Body and fuel tank of a petrol pocket lighter. Datum: centre of the section at the rim, x forward, z up.

- Lid: 20 x 14 mm in plan, continues the case's surface. Pin Ø1.5 x 14 along y at x −8, z 0, turning in the case. Knuckle 11.7 wide. The lid leaves a radius of 3.3 round the pin for its supports. At 87.5° open, its heel must land at z −1.5.
- Deck, sealed into the top: plug 17.9 x 11.8; flange 12.3 wide, 0.5 thick, from x −4.3 to 1.7, top at z 0. Its walls and floor round the roller reach down to z −17.7 and shut the tank off there, soldered to the case.
- Base, sealed in at z −78: plug 17.9 x 11.8, 3.2 long.
- Thumb roller: Ø8.5, axis x 5.1, y −2.95, from z −16.2 to −0.4, reached from the front and the −y side.
- 36,500 lid openings; 1.5 m drops; petrol.
- Surface must grip and hide scratches.
- 2,000 a year, without press tools.

With no press tools, I start from drawn rectangular tube in C260 brass, which solders and plates well. It is sawn, and the bore is broached to 18 x 11.9, which gives the plugs 0.05 a side for solder.

Crossed V-grooves at 2 mm pitch make the gripping surface. The pitch divides 20, 14 and 78, and every groove runs straight out. They are 0.41 deep and leave at least 0.59 of wall below the rim's rebate. Chrome follows the soldering.

A rebate 0.5 deep takes the deck's flange flush. The notch is 16.5 deep; it removes the −y wall from x 1.4 forward and the whole front wall, so the thumb meets only the roller.

The side walls rise as two ears of radius 3.2 with 1.6 holes. Between them the rear wall is cut to z −1.5 as the lid's stop. Behind each hole only 0.79 x 0.64 mm of brass remains, so the ears need a cycle test.

The model, in CadQuery:

```python
"""Case."""

from math import radians, sqrt, tan
import cadquery as cq

WIDTH = 20
THICK = 14
PITCH, FLANK = 2, 22.5
RELIEF = PITCH / 2 * tan(radians(FLANK))
CASE_H = 78
BORE_W, BORE_T, BORE_R = 18, 11.9, 0.3  # the drawn tube is broached to this
REBATE_X, REBATE_T, REBATE_H, REBATE_R = (-4.9, 2.3), 12.4, 0.5, 0.8  # seat of the deck's flange in the rim
LID_H = 13
CORNER_BREAK = 0.7
HINGE_X = -8
EAR_R = 3.2
KNUCKLE_R = 1.5
EAR_HOLE = 1.6
NOTCH_X, NOTCH_H = 1.4, 16.5  # the notch takes the whole front wall, so the roller stands out alone
ON_FLOOR = (True, True, False)
BROKEN_CORNER = cq.Vector(WIDTH / 2 - RELIEF, RELIEF - THICK / 2, 0) + cq.Vector(-1, 1, 0).normalized() * CORNER_BREAK


def serrated(across, start, end):
    """Outline of a strip along y with V-grooves in both edges."""
    edge = [(across / 2 - RELIEF * (1 - i % 2), start + i * PITCH / 2) for i in range(round(2 * (end - start) / PITCH) + 1)]
    return edge + [(-x, y) for x, y in reversed(edge)]


def studded_bar(bottom, top):
    """A bar whose four sides are cut into pyramids by crossed V-grooves."""
    floor = cq.Workplane("XY", origin=(0, 0, bottom))
    sides = serrated(WIDTH, -THICK / 2, THICK / 2)
    faces = [(-y, x) for x, y in serrated(THICK, -WIDTH / 2, WIDTH / 2)]
    bar = floor.polyline(sides).close().extrude(top - bottom)
    bar = bar.intersect(floor.polyline(faces).close().extrude(top - bottom))
    for plane, across in (("XZ", WIDTH), ("YZ", THICK)):
        strip = cq.Workplane(plane).polyline(serrated(across, bottom, top)).close().extrude(WIDTH, both=True)
        bar = bar.intersect(strip)
    return bar


def corner_break(z, way):
    """What is taken off the sharp corner below (1) or above (-1) the roller."""
    plane = cq.Plane(BROKEN_CORNER + cq.Vector(0, 0, z), xDir=(1, 1, 0), normal=(1, -1, way * sqrt(2)))
    return cq.Workplane(plane).box(2 * PITCH, 2 * PITCH, PITCH, centered=ON_FLOOR)


bore = cq.Workplane("XY").box(BORE_W, BORE_T, 2 * CASE_H).edges("|Z").fillet(BORE_R)

# rim and hinge ears
hinge = cq.Workplane("XZ", origin=(HINGE_X, 0, 0))
rim = (
    cq.Workplane("XY")
    .box(2 * WIDTH, 2 * THICK, LID_H, centered=ON_FLOOR)
    .cut(hinge.circle(EAR_R).extrude(THICK, both=True))
)
ear_hole = hinge.circle(EAR_HOLE / 2).extrude(THICK, both=True)

# ledge that stops the open lid
ledge = cq.Workplane("XY", origin=(-WIDTH / 2, 0, -KNUCKLE_R)).box(WIDTH / 2, BORE_T, LID_H, centered=ON_FLOOR)

rebate = (
    cq.Workplane("XY", origin=(sum(REBATE_X) / 2, 0, -REBATE_H))
    .box(REBATE_X[1] - REBATE_X[0], REBATE_T, REBATE_H, centered=ON_FLOOR)
    .edges("|Z")
    .fillet(REBATE_R)
)

case = studded_bar(-CASE_H, 2 * PITCH).cut(bore).cut(rim).cut(ear_hole).cut(ledge).cut(rebate)
for x, y in ((NOTCH_X, 0), (BORE_W / 2 - BORE_R, THICK)):  # notch: the near wall, then the front wall
    case = case.cut(cq.Workplane("XY", origin=(x, y - WIDTH, -NOTCH_H)).box(WIDTH, WIDTH, NOTCH_H, centered=False))
case = case.cut(corner_break(-NOTCH_H, 1))

result = case
```
